Needed: a floppy, hanging ear for the left side of a small toy dog's head, 200,000 a year. Children will grab it.

Datum: x back from the nose, y out from the centre plane, z up from the floor, in mm.

- The head offers a small flat at y 21 at z 50, leaning outward by 0.1 per mm of height.
- In that flat is an oblong hole, 5.8 along x by 7.8 along z, centred at x 27.6, z 52.3. The wall there is 2.4 thick, with free space behind it.
- The ear must not turn on the head.
- Keep the face free ahead of x 20, and stay above z 29, where the front leg begins. Nothing may stand further out than y 30.
- Load: 20 N outward at z 36, for a moment.
- It is black, and no joint may show from outside.

Fingers pull 16 mm below the hole, so the joint sees 20 N x 16.3 mm = 326 N mm. I answer with a hollow oblong boss, 5.6 x 7.6 mm with 1 mm walls, its long side upright to match the bending. That gives about 14 MPa, but the stress peaks at the root, where I estimate 28 MPa against a yield of 42. First mouldings must be tried. The oblong shape also stops the ear from turning. It is cemented in, so nothing shows outside.

The ear is black ABS, injection moulded, and open on its inner face, so one core forms the whole inside and the wall stays near 1.2 mm. The boss runs right through to the outer wall, which ties it to the skin of the ear. It reaches in to y 18.6, which is 2.6 mm into the head at the hole's middle, with a 0.3 mm chamfer to find the hole.

The ear hangs from about z 60 to z 31 and stands up to 5 mm off its inner face. A groove and a short slot decorate it. Both are 0.4 mm deep and leave 0.8 mm of wall.

The model, in CadQuery:

```python
"""Left ear. x and z run as in the brief; the left side is -y, so what lies at y 21 there has y = -21 here."""

import math
import cadquery as cq

WALL = 1.2
LEDGE = 1.0
RIB_DRAFT = 0.7
LEAN = 0.02  # the slope of all sculpted faces where they reach their parting line
LEAD_IN = 0.3
FAR = 32  # beyond the left side of the dog
EAR = [(27.2, 60.5, 27.2, 60.5, 0, 0), (23.2, 59.6, 31.1, 59.5, 3.4, 0), (21.8, 54, 33.4, 54, 4.5, 0), (21.8, 46, 35.1, 46, 4.9, 0),
       (20.9, 38.4, 36, 38.4, 5, 0), (22.6, 32, 34.1, 32, 4.1, 0), (28.6, 31.2, 28.6, 31.2, 0, 0)]
LIMB_FULLNESS, LIMB_STEPS, LIMB_POINTS = 2.35, 4, 14
GROOVE_W = 0.6
GROOVE_DEPTH = 0.4
EAR_SEAT, EAR_SEAT_Z, EAR_SPLAY = 21, 50, 0.1  # the ear's inner face at that height, and its slope
EAR_GROOVES = [[(20.5, 54, 0), (24.3, 52.4, 0.5), (25.2, 42.5, 3.3), (32.5, 42.5, 3.3), (31.4, 52.6, 0.5), (34.8, 54, 0)]]
EAR_SLOT, EAR_SLOT_W = ((27.2, 58), (27.5, 55.2)), 1.1
MOUND = (27.6, 52.3)  # the middle of the hole in the head: x, z
EAR_BOSS, EAR_BOSS_L = (5.6, 7.6), 2.4  # the hollow, oblong boss that holds the ear: along x and z, and its depth in the head at EAR_SEAT_Z


def between(rows, t):
    """The row at t, on the cubic B-spline that the rows steer; t = 0 lies at the second row."""
    i = min(int(t), len(rows) - 4)
    f = t - i
    weights = ((1 - f) ** 3, 3 * f**3 - 6 * f**2 + 4, -3 * f**3 + 3 * f**2 + 3 * f + 1, f**3)
    return [sum(w * v for w, v in zip(weights, column)) / 6 for column in zip(*rows[i:i + 4])]


def lofted(sections, parting):
    """A smooth solid through half sections, which run on a little past the parting plane and are cut off there."""
    wires = []
    for points in sections:
        middle = (points[0] + points[-1]) * 0.5
        ends = [p + (cq.Vector(0, 1, 0) + (p - middle).normalized() * LEAN) * (p - q).Length
                for p, q in ((points[0], points[1]), (points[-1], points[-2]))]
        curve = cq.Edge.makeSpline([ends[0], *points, ends[1]], parameters=list(range(len(points) + 2)))
        wires.append(cq.Wire.assembleEdges([curve, cq.Edge.makeLine(ends[1], ends[0])]))
    outer_side = cq.Workplane(parting).rect(200, 200).extrude(FAR)
    return cq.Workplane(obj=cq.Solid.makeLoft(wires)).intersect(outer_side)


def seat_plane(seat, splay=0.0):
    """The plane on which the ear lies."""
    return cq.Plane(origin=(0, -seat, EAR_SEAT_Z), xDir=(1, 0, 0), normal=(0, -1, -splay))


def limb(rows, seat, depth=0.0, splay=0.0):
    """The ear as a full solid on its seat, at a depth under its outer face."""
    turned = lambda r: (r[2], r[3], r[0], r[1], -r[4], r[5])
    steer, spans = [turned(rows[1]), *rows, turned(rows[-2])], len(rows) - 1

    def face(t, a):
        xf, zf, xr, zr, height, crest = between(steer, t)
        full = (abs(math.cos(a)) ** LIMB_FULLNESS + abs(math.sin(a)) ** LIMB_FULLNESS) ** (-1 / LIMB_FULLNESS)
        rise = full * math.sin(a)
        across = -full * math.cos(a) * (1 - LEAN * rise)
        across = (1 + across + crest * (rise**2 if rise > 0 else 0)) / 2
        return cq.Vector(xf + across * (xr - xf), -height * rise, zf + across * (zr - zf))

    count, sections = spans * LIMB_STEPS, []
    for k in (0.25, *range(1, count), count - 0.25):
        t, points = spans * k / count, []
        for j in range(LIMB_POINTS + 1):
            a = math.pi * j / LIMB_POINTS
            normal = (face(t + 0.001, a) - face(t - 0.001, a)).cross(face(t, a + 0.001) - face(t, a - 0.001))
            normal = cq.Vector(normal.x, normal.y if 0 < j < LIMB_POINTS else 0, normal.z).normalized()
            points.append(face(t, a) - normal * depth)
        if k < 1 or k > count - 1:
            cap = cq.Plane(origin=points[0], normal=(points[-1] - points[0]).cross(cq.Vector(0, 1, 0)))
            points = [p.projectToPlane(cap) for p in points]
        sections.append([p - cq.Vector(0, seat + splay * (p.z - EAR_SEAT_Z), 0) for p in points])
    return lofted(sections, seat_plane(seat, splay))


def side():
    """The plane for side outlines, just past the centre plane; it faces left."""
    return cq.Workplane("XZ", origin=(0, 1, 0))


def stroke(corners, width):
    """The outline of a groove along corners (u, v, radius)."""
    line = side().moveTo(*corners[0][:2])
    for before, corner, after in zip(corners, corners[1:], corners[2:]):
        p = cq.Vector(*corner[:2])
        back = (cq.Vector(*before[:2]) - p).normalized()
        on = (cq.Vector(*after[:2]) - p).normalized()
        reach = corner[2] / math.tan(back.getAngle(on) / 2)
        start, end = p + back * reach, p + on * reach
        line = line.lineTo(start.x, start.y).tangentArcPoint((end.x, end.y), relative=False)
    return line.lineTo(*corners[-1][:2]).offset2D(width / 2)


def slot(ends, width):
    (x1, z1), (x2, z2) = ends
    length = math.hypot(x2 - x1, z2 - z1) + width
    angle = math.degrees(math.atan2(z2 - z1, x2 - x1))
    return side().pushPoints([((x1 + x2) / 2, (z1 + z2) / 2)]).slot2D(length, width, angle)


def ear_outside():
    lines = slot(EAR_SLOT, EAR_SLOT_W).extrude(FAR + 1)
    for line in EAR_GROOVES:
        lines = lines.union(stroke(line, GROOVE_W).extrude(FAR + 1))
    lines = lines.cut(limb(EAR, EAR_SEAT, GROOVE_DEPTH, EAR_SPLAY))
    return limb(EAR, EAR_SEAT, 0, EAR_SPLAY).cut(lines)


def ear_boss(end=EAR_SEAT + WALL):
    start = EAR_SEAT - EAR_BOSS_L
    foot = (MOUND[0], -start, MOUND[1])
    hollow = (
        cq.Workplane("XZ", origin=foot)
        .slot2D(EAR_BOSS[1] - 2 * LEDGE, EAR_BOSS[0] - 2 * LEDGE, 90)
        .extrude(end - start, taper=RIB_DRAFT)
    )
    return (
        cq.Workplane("XZ", origin=foot)
        .slot2D(EAR_BOSS[1], EAR_BOSS[0], 90)
        .extrude(end - start, taper=-RIB_DRAFT)
        .faces(">Y").edges().chamfer(LEAD_IN)
        .cut(hollow)
    )


def ear_inside():
    return limb(EAR, EAR_SEAT, WALL, EAR_SPLAY).cut(ear_boss(FAR))


def make_left_ear():
    return ear_outside().cut(ear_inside()).union(ear_boss())


result = make_left_ear()
```
